The drip rate of an air-line lubricator is set by a valve member in its clear dome, and that member is your part. The user turns it from above with a flat screwdriver. It must go from shut to a fine, steady drip, hold its setting under vibration, and never leave the dome under pressure.

Heights count upwards from the top face of the drip nozzle, all on one vertical axis:
- Nozzle: a hole, 1.5 mm wide for the first 1.8 mm below the face, then widening to 1.7 mm at 5.8 mm. Oil reaches it sideways through the 1 mm space under the dome's roof.
- Dome: M8 x 0.75 thread from 1 to 9.5 mm, ending at a ledge with a 6.4 mm opening. This narrows to a smooth 5.8 mm bore from 10.3 to 15 mm, for a stock 4 x 1 mm O-ring. The dome ends at 18 mm, and nothing may stand above it.

The dome is fitted after the part, so entry from below is possible. Pressure reaches 16 bar, 42 N on the 5.8 mm bore. VG32 mineral oil, 5 to 45 °C; 20,000 a year.

Fine control needs a slim taper. The tip grows from 1.25 to 1.55 mm over 4.3 mm, about 4° in all, so one turn of 0.75 mm widens the gap by only 0.026 mm a side. I turn the part from brass bar, which keeps taper and thread on one axis and doesn't rust.

The taper shuts the 1.5 mm hole while the threaded body is still 0.7 mm above the nozzle, so oil can always reach the taper. Three turns up, the body's shoulder meets the dome's ledge. The tip is then still 1.3 mm inside the hole and can't miss it on the way back.

The part goes in from below. Its 8 mm thread can't pass the ledge, so the 42 N can't push it out. The head is 5.65 mm, with a 4.2 mm groove that squeezes the O-ring by 20%. The ring seals, and its friction holds the setting. It stays in the smooth bore over the whole travel. A 1.5 mm slot takes the screwdriver, and fully open the top is still 0.5 mm below the dome's.

CAD program (FreeCAD, mm):

```python
"""Needle, drawn one turn open. z counts from 34 mm below the nozzle's top face."""

import FreeCAD as App
import Part
from FreeCAD import Vector

NOZZLE_TOP_Z = 34
ORIFICE = 1.5
NEEDLE_D, NEEDLE_RING, NEEDLE_RING_Z, NEEDLE_TOP_Z, NEEDLE_SLOT = 5.8, (4, 1), 46.5, 50, (1.5, 1.2)
NEEDLE_THREAD = (8, 0.75)
NEEDLE_SHOULDER_Z = 42
NEEDLE_TIP = 1.25
NEEDLE_ROOT = 1.55
NEEDLE_TAPER = 4.3


def turned(*outline):
    """Revolves corners (diameter, z) about the z axis."""
    points = [Vector(d / 2, 0, z) for d, z in outline]
    section = Part.Face(Part.makePolygon(points + points[:1]))
    return section.revolve(Vector(0, 0, 0), Vector(0, 0, 1), 360)


NEEDLE_TIP_Z = NOZZLE_TOP_Z + NEEDLE_THREAD[1] - NEEDLE_TAPER * (ORIFICE - NEEDLE_TIP) / (NEEDLE_ROOT - NEEDLE_TIP)
NEEDLE_HEAD, NEEDLE_GROOVE, NEEDLE_GROOVE_W = NEEDLE_D - 0.15, NEEDLE_D - 1.6 * NEEDLE_RING[1], 1.3 * NEEDLE_RING[1]
NEEDLE = [(NEEDLE_TIP, NEEDLE_TIP_Z), (NEEDLE_ROOT, NEEDLE_TIP_Z + NEEDLE_TAPER), (NEEDLE_THREAD[0] - 1, NEEDLE_TIP_Z + NEEDLE_TAPER),
          (NEEDLE_THREAD[0], NEEDLE_TIP_Z + NEEDLE_TAPER + 0.5), (NEEDLE_THREAD[0], NEEDLE_SHOULDER_Z), (NEEDLE_HEAD, NEEDLE_SHOULDER_Z), (NEEDLE_HEAD, NEEDLE_TOP_Z)]

low, high = NEEDLE_RING_Z - NEEDLE_GROOVE_W / 2, NEEDLE_RING_Z + NEEDLE_GROOVE_W / 2
needle = turned((0, NEEDLE_TIP_Z), *NEEDLE, (0, NEEDLE_TOP_Z))
needle = needle.cut(turned((NEEDLE_GROOVE, low), (NEEDLE_D, low), (NEEDLE_D, high), (NEEDLE_GROOVE, high)))
needle = needle.cut(Part.makeBox(NEEDLE_D, NEEDLE_SLOT[0], 2 * NEEDLE_SLOT[1],
                                 Vector(-NEEDLE_D / 2, -NEEDLE_SLOT[0] / 2, NEEDLE_TOP_Z - NEEDLE_SLOT[1])))

result = needle.removeSplitter()
Part.show(result)
```
